Two service holes in the outer side of each motor pod give a screwdriver access to the electronics. Design the removable cover for both.

The datum is the point where the arm's axis meets the pod's vertical axis; 0° points straight outward. The holes are 28 in diameter, at ±19°, centred 9 up. The pod's outside is 51 in radius from 34 up. Below that it narrows along an arc of radius 1,100, tangent at that height. Behind the skin, threaded strips take 2.2 mm tapping screws at ±47°, at 6 below and 24 above the datum.

The cover faces rain and the air under a propeller, and carries no other load. It shows, so it should sit close. Number: 180 a year.

A flat plate would gape at the sides, so the cover copies the pod's surface exactly and lies on it as a curved skin, 1.2 thick.

It is 84 wide and 42 high, centred on the holes. That laps each hole by 7 mm above and below. The width takes it past the screws at ±47°, with about 6 mm of skin from their centres to the edge. Corners of radius 4 leave no point to lift or catch.

The four screws pull the skin down at its outer ends, so it bears on the pod along its whole curve. Their holes are 2.5, clear of the 2.2 screws.

Curved in two directions and needed in small numbers, it is printed in PA12 powder without a tool, then filled and painted to match the pod. There is no gasket: it sheds rain, but does not seal.

The part in CadQuery (millimetres):

```python
"""Pod panel."""

import math
import cadquery as cq

POD_R = 51
POD_WAIST = 34
POD_FLANK_R = 1100
PANEL_W, PANEL_H, PANEL_Z, PANEL_T, PANEL_SCREW_ANGLE, PANEL_SCREW_DZ = 84, 42, 9, 1.2, 47, 15


def polar(r, angle):
    return r * math.cos(math.radians(angle)), r * math.sin(math.radians(angle))


def pod_radius(z, inset=0):
    return POD_R - POD_FLANK_R + math.sqrt((POD_FLANK_R - inset) ** 2 - min(z - POD_WAIST, 0) ** 2)


def make_pod_panel():
    low = -20
    inner, outer = [
        [(pod_radius(z, inset), z) for z in (low, (low + POD_WAIST) / 2, POD_WAIST)]
        for inset in (0, -PANEL_T)
    ]
    barrel = (
        cq.Workplane("YZ")
        .moveTo(*inner[0])
        .threePointArc(inner[1], inner[2])
        .lineTo(*outer[2])
        .threePointArc(outer[1], outer[0])
        .close()
        .revolve(360, (0, 0, 0), (0, 1, 0))
    )
    window = (
        cq.Workplane("YZ", origin=(0, 0, PANEL_Z))
        .rect(PANEL_W, PANEL_H)
        .extrude(60)
        .edges("|X")
        .fillet(4)
    )
    panel = barrel.intersect(window)

    for angle in (-PANEL_SCREW_ANGLE, PANEL_SCREW_ANGLE):
        across = cq.Plane(origin=(0, 0, PANEL_Z), xDir=(0, 0, 1), normal=(*polar(1, angle), 0))
        screws = (
            cq.Workplane(across)
            .pushPoints([(-PANEL_SCREW_DZ, 0), (PANEL_SCREW_DZ, 0)])
            .circle(2.5 / 2)
            .extrude(60)
        )
        panel = panel.cut(screws)
    return panel


result = make_pod_panel()
```
